Eight M5 socket screws on a 30 mm circle hold the thin cup of a strain wave gear to its output, and the joint must carry 137 N m by friction alone. The part wanted goes between the screw heads, 8.5 mm across, and the cup's boss, which has a 20 mm bore, a 40 mm outside diameter and 5.5 mm holes, and it keeps the heads from digging in. The motor's end washer turns 14 mm above the boss, and the 5 mm heads must fit under it too. It runs in grease; 60 are needed a year.

With a friction coefficient of 0.15, 137 N m on a 15 mm radius needs 61 kN of clamping force. The heads alone would press on 8 × 33 = 264 mm² of the boss, at 231 MPa. A ring over the whole boss has about 750 mm² left after its holes, which brings the mean pressure down to about 81 MPa.

So I make it 20 mm in the bore and 40 mm outside, like the boss, and 3 mm thick. With the 5 mm heads that takes 8 of the 14 mm of height. The eight holes are 5.5 mm, the usual clearance for M5, and leave 2.25 mm of steel inside and outside.

C45 bears the heads without hardening. The ring is turned and parted from bar, and drilled in a jig so that all eight holes meet the screws. Its upper edges are broken by 0.3 mm.

The model, in CadQuery:

```python
"""Shoulder clamp ring."""

import cadquery as cq

CLEAR = {3: 3.4, 4: 4.5, 5: 5.5, 6: 6.6, 10: 11}  # ISO 273, medium
cup_screw = 5
boss, bore, boss_pcd = 40, 20, 30
CLAMP_RING_T = 3
edge = 0.3

ring = (
    cq.Workplane("XY")
    .circle(boss / 2)
    .circle(bore / 2)
    .extrude(CLAMP_RING_T)
    .faces(">Z")
    .edges()
    .chamfer(edge)
    .faces(">Z")
    .workplane(origin=(0, 0, 0))
    .polarArray(boss_pcd / 2, 0, 360, 8)
    .hole(CLEAR[cup_screw])
)

result = ring
```
